This is the left tip of a tailless mapping drone that has no fins but its two tips. The drone weighs 3.1 kg and spreads its weight at about 60 N/m² of wing.

- It is glued to the end of the left wing, a moulded foam panel. The end section has a 214 mm chord, is about 23 mm thick, and has a 3.2 mm trailing edge. The surface must run on without a step.
- Seen from the side, it must be at least 70 mm deep, for steadiness in yaw.
- The middle of its area must lie at least 50 mm behind the middle of the end chord, because the drone's balance relies on lift far back.
- Turns load it with up to 3 g.
- It gets knocked in landing and in the car, and must be replaceable alone.
- 300 a year.

The tip turns down. It leaves the wing's end in a bend of 52 mm radius, through 58°, and runs on straight for 66 mm. That makes it 80 mm deep from the side and adds 79 mm of span, and the bend avoids a sharp inner corner.

To carry the area back, the leading edge sweeps by 164 mm and the trailing edge by about 94. The tip chord is 144 mm, and the middle of the area lies about 63 mm behind that of the end chord. The root repeats the wing's section exactly; the thickness falls by half toward the tip, while the trailing edge keeps 3.2 mm so that the beads fill it.

In a 3 g turn it carries about 60 × 3 × 0.022 = 4 N, so solid bead foam needs no spar.

It is moulded apart from the wing and lies tilted by 30° in its tool. No part of the bend then slopes more than 30° to the parting, and both halves open freely.

The part in FreeCAD (millimetres):

```python
"""Left winglet, drawn as it lies in its mould: the root's chord is on the y axis, y points forward and the tip lies toward -x.

On the wing it sits turned down by 30 degrees about that chord."""

import math
import FreeCAD as App
import Part
from FreeCAD import Vector

CHORDS = (0, 0, 0.22, 0.55, 0.86, 1)
TIP_ROW = (656, 200, -14, 1.6, 13, 26, 4, 2, 7, 11, 14, 8)
WINGLET_R, WINGLET_DROOP, WINGLET_RUN, WINGLET_LEAD, WINGLET_TRAIL, WINGLET_TILT = 52, 58, 66, 36, -120, 30
SIDES = (1, -1)


def sin(a):
    return math.sin(math.radians(a))


def cos(a):
    return math.cos(math.radians(a))


def poles(row, side):
    """Control points (y, z) of a station's upper or lower curve."""
    _, lead, trail, edge = row[:4]
    return [(lead - f * (lead - trail), side * h) for f, h in zip(CHORDS, (0, *(row[4:8] if side > 0 else row[8:12]), edge))]


def bezier(points):
    curve = Part.BezierCurve()
    curve.setPoles(points)
    return curve.toShape()


def foil(row, at):
    upper, lower = ([at(*p) for p in poles(row, side)] for side in SIDES)
    return Part.Wire([bezier(upper), Part.makeLine(upper[-1], lower[-1]), bezier(lower[::-1])])


WINGLET_PATH = WINGLET_R * math.radians(WINGLET_DROOP) + WINGLET_RUN


def winglet_point(run, y, off):
    """So far along the winglet's bend, and so far off its chord."""
    a = min(math.degrees(run / WINGLET_R), WINGLET_DROOP)
    straight = run - WINGLET_R * math.radians(a)
    point = Vector((WINGLET_R + off) * sin(a) + straight * cos(a), y, (WINGLET_R + off) * cos(a) - WINGLET_R - straight * sin(a))
    return App.Rotation(Vector(0, 1, 0), -WINGLET_TILT).multVec(point)


def make_right_winglet():
    _, lead, trail, edge, *heights = TIP_ROW
    wires = []
    for k in range(15):
        f = k / 14
        sweep, corner = f * (0.7 + 0.3 * min(1, 2.5 * f)), 12 * max(0, 7 * f - 6) ** 2
        row = (0, lead + (WINGLET_LEAD - lead) * sweep, trail + (WINGLET_TRAIL - trail) * sweep + corner, edge, *(h * (1 - 0.5 * f) for h in heights))
        wires.append(foil(row, lambda y, off: winglet_point(f * WINGLET_PATH, y, off)))
    return Part.makeLoft(wires, True, False, False, 8)


right = make_right_winglet()

result = right.mirror(Vector(0, 0, 0), Vector(1, 0, 0))
Part.show(result)
```
